Please design the upper skirt of a pool cleaner: the piece that meets walls and steps at both sides and lets the head ride up them. 40,000 a year.

Heights are from the floor, x from the middle, y forward. It lies on a lower skirt at height 15. The lower body presses on it with a rim of 172 x 51.5 mm, centred at y 11.75, whose edge is at height 16.8. Behind that sits a shield, 160 mm wide, that reaches back to y −57. Posts of 14 mm pass through at x ±44 and ±68, y 12, and x ±26, y −26, and a mouth of 64 x 41 mm at y 13.5. Fixed strakes hang over it out to x ±110, from y −22 to 42, and come down to height 33. A wing that tilts with the body dips to about 35 near x ±125.

The lower skirt slopes down to the floor and has 12 mm holes at x ±98, y −15, 7 and 29. They must keep getting water. The sides have to fold up against a wall with little force. Limits are 580 mm across and 420 mm fore and aft. Sun and chlorine are constant.

To fold at a wall and spring back, the piece is a 2.5 mm sheet of polyurethane, 80 Shore A. It has to be a polyether grade with UV stabiliser, since a polyester one breaks down in pool water. Both sides are moulded as one, so the clamped root carries them without any joint.

The root is flat and lies at 15 to 17.5 mm. The rim's edge at 16.8 mm therefore bites 0.7 mm into it and grips it along most of its length. From x 88 the sheet rises, and at the outermost edge it stands about 45 mm high, so a wall meets a raised rim that slides up. The span is 516 mm.

A raised field covers the middle of each lobe. It gives the thin sheet some shape to hold itself up, and leaves more than 10 mm of room over the lower skirt's holes. Four drop-shaped vents along each rear edge let more water in. Each front edge carries two hollow nubs.

The rim's upper edge is rounded by 1.4 mm. The sprue sits on the underside of the root, where the clamp hides it.

CAD program (build123d, mm):

```python
"""Side lobes."""

import math
from functools import cache
from itertools import accumulate
from build123d import *

DRAFT = 1
RIM = 1.4  # radius on the rim's upper edge
FOOT_Z = 12.5
SKIRT = 2.5
DECK_Z = FOOT_Z + 2 * SKIRT
MOUTH_Y, MOUTH = 13.5, (60, 37)
POSTS = [(x, 12) for x in (-68, -44, 44, 68)]
SHIELD_POSTS = [(x, -26) for x in (-26, 26)]
POST_D = 14
LOBE_PLAN = [(0, -41), (10, -42), (13, -48), (17, -54), (33, -68), (58, -89), (81, -112), (100, -141), (115, -168), (125, -178), (143, -174), (180, -146), (213, -111), (240, -69),
             (254, -31), (258, 6), (252, 35), (239, 59), (221, 79), (198, 94), (172, 103), (150, 105), (136, 101), (125, 84), (110, 62), (88, 52), (45, 50), (0, 50)]
LOBE_FLAT, LOBE_Y = 88, (-190, -30, 120)
LOBE_RISE = [(130, 26, 23, 17), (180, 29, 27, 19), (225, 35, 34, 32), (275, 38, 49, 48)]
FIELD_PLAN = [(56, 4), (68, -8), (88, -18), (112, -31), (137, -47), (164, -60), (188, -68), (200, -65), (210, -50), (222, -22), (229, 10), (224, 40), (207, 60), (180, 68), (152, 62), (130, 42), (104, 29), (74, 22)]
FIELD_RISE = [(130, 32, 31, 26), (180, 34, 31.5, 22), (225, 38, 37, 34), (275, 40, 51, 50)]
FIELD_Z, FIELD_SPREAD, FIELD_BLEND = 30, 23, 8
VENTS, VENT_D, VENT_TAIL, VENT_TURN = [(78 + 16 * k, -77 - 19.5 * k) for k in range(4)], 8.5, (9, 3.5), 220  # drops that point at the rear edge
NUBS = [(178, 91, 29), (222, 68, 41)]
SHIELD_Y = -14
SHIELD_ROWS = [(0, 80, 43), (6, 79.5, 37), (11.5, 79, 25), (16.5, 78, 7)]  # height, half width, depth


def both_sides(half):
    return half + [(-x, y) for x, y in half[-2:0:-1]]


def plan(points, z, grow=0.0, rake=0.0):
    """A smooth outline through points that run anticlockwise, grown outward. It lies level, or rises along y by rake."""
    ring = [Vector(x, y) for x, y in points]
    steps = [0.0]
    for a, b in zip(ring, ring[1:] + ring[:1]):
        steps.append(steps[-1] + (b - a).length)
    ways = [((b - p).normalized() + (p - a).normalized()).normalized() for a, p, b in zip(ring[-1:] + ring, ring, ring[1:] + ring[:1])]
    ring = [p + Vector(w.Y, -w.X) * grow for p, w in zip(ring, ways)]
    ring, ways = ([Vector(p.X, p.Y, high + rake * p.Y) for p in row + row[:1]] for row, high in ((ring, z), (ways, 0)))
    cuts = (0, len(points) // 2, len(points))
    return Face(Wire([Edge.make_spline(ring[a:b + 1], [ways[a], ways[b]], parameters=steps[a:b + 1], scale=False) for a, b in zip(cuts, cuts[1:])]))


def upright(points, z0, z1, grow0=0.0, grow1=0.0):
    return Solid.make_loft([plan(points, z0, grow0).outer_wire(), plan(points, z1, grow1).outer_wire()], ruled=True)


def quadrant(half, high, full, lean=0.0):
    """Points on a quarter of a full oval, from its side to its top."""
    turns = [math.radians(a) for a in (0, 6, 20, 45, 70, 84, 90)]
    rises = [math.sin(t) ** (2 / full) for t in turns]
    return [((half - lean * abs(high) * r) * abs(math.cos(t)) ** (2 / full) * (r < 1), high * r) for t, r in zip(turns, rises)]


def paces(full, quarters):
    """The distances along a full oval of unit size, so that all sections of a loft run in step."""
    corners = quadrant(1, 1, full)
    steps = [math.dist(a, b) for a, b in zip(corners, corners[1:])]
    return [0, *accumulate((steps + steps[::-1]) * (quarters // 2))]


def oval(half, high, plane, full=3.0):
    right = quadrant(half, high, full)
    upper = right + [(-x, z) for x, z in right[-2::-1]]
    return Face(Wire([Edge.make_spline([plane.from_local_coords(p) for p in upper + [(x, -z) for x, z in upper[-2:0:-1]]], periodic=True, parameters=paces(full, 4))]))


def peg(d, length, at, way=(0, 0, 1), taper=0.0):
    """A round pin from a point; taper is its draft, in degrees."""
    plane, end = Plane(at, z_dir=way), d / 2 - length * math.tan(math.radians(taper))
    return Solid.make_cone(d / 2, end, length, plane) if taper else Solid.make_cylinder(d / 2, length, plane)


def slab(x0, x1, y0, y1, z0, z1):
    return Solid.make_box(x1 - x0, y1 - y0, z1 - z0, Plane((x0, y0, z0)))


def rounded(size, corner, y, z, grow=0.0):
    with BuildSketch(Plane.XY.offset(z)) as sketch:
        with Locations((0, y)):
            RectangleRounded(size[0] + 2 * grow, size[1] + 2 * grow, corner + grow)
    return sketch.sketch.face()


def under_lobe(rows, root, depth):
    """All that lies under the right lobe's face, or depth below it."""
    wires = []
    for k, y in enumerate(LOBE_Y):
        points = [Vector(LOBE_FLAT, y, root - depth), *(Vector(row[0], y, row[k + 1] - depth) for row in rows)]
        curve = Edge.make_spline(points, [Vector(1, 0, 0), (points[-1] - points[-2]).normalized()])
        corners = [points[-1], Vector(points[-1].X, y, -30), Vector(LOBE_FLAT, y, -30), points[0]]
        wires.append(Wire([curve, *(Edge.make_line(a, b) for a, b in zip(corners, corners[1:]))]))
    return Solid.make_loft(wires)


@cache
def side_lobe_form(depth):
    """All that lies under the right side lobe and its raised field, or depth below their faces."""
    half, reach = SHIELD_ROWS[0][1] + 1 + depth, SHIELD_ROWS[0][2] + 1 + depth
    with BuildPart() as root:  # room for the lower body and its shield
        with BuildSketch():
            with BuildLine():
                Polyline((half, SHIELD_Y - 4), (LOBE_FLAT - 1 + depth, SHIELD_Y + 2), (LOBE_FLAT - 1 + depth, 60), (-half, 60), (-half, SHIELD_Y - 4))
                ThreePointArc((-half, SHIELD_Y - 4), (0, SHIELD_Y - reach), (half, SHIELD_Y - 4))
            make_face()
        extrude(amount=50, taper=-2 * DRAFT)
    with BuildPart() as field:
        add(upright(FIELD_PLAN, 8, 44, FIELD_SPREAD - 1.2 * depth, -1.2 * depth))
        add(under_lobe(FIELD_RISE, FIELD_Z, depth) + slab(0, LOBE_FLAT, LOBE_Y[0], LOBE_Y[-1], -30, FIELD_Z - depth), mode=Mode.INTERSECT)
        fillet(field.edges().filter_by(lambda edge: edge.bounding_box().min.Z > DECK_Z and edge.bounding_box().size.X > 1), FIELD_BLEND - depth)
        add(root.part, mode=Mode.SUBTRACT)
    with BuildPart() as form:
        add(under_lobe(LOBE_RISE, DECK_Z, depth))
        add(field.part)  # no blend at the foot of the field
        add(slab(0, LOBE_FLAT, LOBE_Y[0], LOBE_Y[-1], -30, DECK_Z - depth))
    return form.part


def foot_openings():
    """Room for the posts and the mouth, which pass through both skirts."""
    return [Solid.extrude(rounded(MOUTH, 10, MOUTH_Y, 0, 2.2), (0, 0, 20)), *(peg(POST_D, 20, (x, y, 0)) for x, y in POSTS + SHIELD_POSTS)]


def vents():
    """The openings of the right lobe. It stands clear of the lower skirt there, so that water passes."""
    reach, point_d = VENT_TAIL
    flank = math.degrees(math.acos((VENT_D - point_d) / 2 / reach))
    head, tail = (Vector(d / 2, 0).rotate(Axis.Z, flank) + (x, 0) for x, d in ((-reach / 3, VENT_D), (2 * reach / 3, point_d)))
    with BuildPart() as drop:
        with BuildSketch():
            with BuildLine():
                ThreePointArc(head, (-reach / 3 - VENT_D / 2, 0), (head.X, -head.Y))
                Line((head.X, -head.Y), (tail.X, -tail.Y))
                ThreePointArc((tail.X, -tail.Y), (2 * reach / 3 + point_d / 2, 0), tail)
                Line(tail, head)
            make_face()
        extrude(amount=41)
    return [drop.part.solid().moved(Pos(x, y, -1) * Rot(0, 0, VENT_TURN)) for x, y in VENTS]


with BuildPart() as lobes:
    add(side_lobe_form(0))
    add(upright(both_sides(LOBE_PLAN), 0, 60), mode=Mode.INTERSECT)
    rim = lobes.faces().filter_by(lambda face: face.geom_type != GeomType.PLANE and face.bounding_box().min.Z < 1).edges()
    fillet(rim.filter_by(lambda edge: edge.bounding_box().min.Z > FOOT_Z), RIM)
    for x, y, top in NUBS:
        loft([oval(a, b, Plane((x, y + shift, top - drop)), 2) for drop, shift, a, b in ((15, -5, 4.2, 12), (6, -1.4, 3.9, 9), (1.6, 1.4, 3.1, 5.6), (0, 2.6, 1.4, 2.4))])
    add(side_lobe_form(SKIRT), mode=Mode.SUBTRACT)
    add(vents() + [peg(4.4, top - 5, (x, y - 1, 0), taper=DRAFT) for x, y, top in NUBS], mode=Mode.SUBTRACT)
    mirror(about=Plane.YZ)
    add(foot_openings(), mode=Mode.SUBTRACT)

result = lobes.part
```
